The window in an incubator's door is a sealed glass unit held between two frames, one on each face. This is the short strip at the top or bottom of a frame. Sizes in mm, outward from the clear window's edge and inward from the door's face.
- Clear window 165 wide.
- Door skin: 0.8 sheet, cut out to 8 outward.
- Glass: its face 13 inward, its edge 6.5 outward.
- Meets the frame's long strips at right angles, with a closed corner.
- Must keep damp out of the foam behind the skin, and hold the glass without hard spots.
- One frame sees room air, the other 4 to 60 °C.
- May stand up to 5 proud of the door.
- 1,600 a year.

The strip has to span from skin to glass, hide the cut edge and stay slim, so it is an extruded PVC box section with a cover lip. It is mitred at both ends, and the corners are welded on a hot plate.

Its face is 12 wide and stands 2.5 proud. It covers the skin's cut-out by 4. The box reaches down to the glass, with walls of 1.8 to 2 around a hollow, so that it cools evenly and stays straight.

PVC grows more than glass or steel, and a hard joint would crack or press on the glass. The strip is therefore bedded in 0.6 of elastic silicone on both. Two lips, each 1 wide, touch the skin and the glass and set that thickness by themselves. The box also stays 0.6 clear of the skin's edge, so the silicone has room there too.

CAD program (FreeCAD, mm):

```python
"""Bezel end."""

import FreeCAD as App
import Part
from FreeCAD import Vector

WINDOW_W = 165
BEZEL_W = 12
BEZEL_DEEP = 13
BEZEL_GAP = 8
SEALANT = 0.6
BEZEL = [[(0, -2.5), (BEZEL_W - 1, -2.5), (BEZEL_W, -1.5), (BEZEL_W, 0), (BEZEL_W - 1, 0), (BEZEL_W - 1, -SEALANT), (BEZEL_GAP - SEALANT, -SEALANT),
          (BEZEL_GAP - SEALANT, BEZEL_DEEP - SEALANT), (1, BEZEL_DEEP - SEALANT), (1, BEZEL_DEEP), (0, BEZEL_DEEP)],
         [(1.8, -0.5), (5.6, -0.5), (5.6, BEZEL_DEEP - 2.4), (1.8, BEZEL_DEEP - 2.4)]]  # a lip on the skin and one on the glass set the sealant's beds


def prism(points, direction):
    return Part.Face(Part.makePolygon(points + points[:1])).extrude(direction)


def mitred(length, outline, *voids):
    end = length / 2 + 40
    bar = prism([Vector(-end, y, z) for y, z in outline], Vector(2 * end, 0, 0))
    for void in voids:
        bar = bar.cut(prism([Vector(-end, y, z) for y, z in void], Vector(2 * end, 0, 0)))

    # 45 degree mitres, widening towards +y
    half, reach = length / 2, 20
    corners = [(-half + reach, -reach), (half - reach, -reach), (half + reach, reach), (-half - reach, reach)]
    mitre = prism([Vector(x, y, -reach) for x, y in corners], Vector(0, 0, 2 * reach))
    return bar.common(mitre)


result = mitred(WINDOW_W, *BEZEL)
Part.show(result)
```
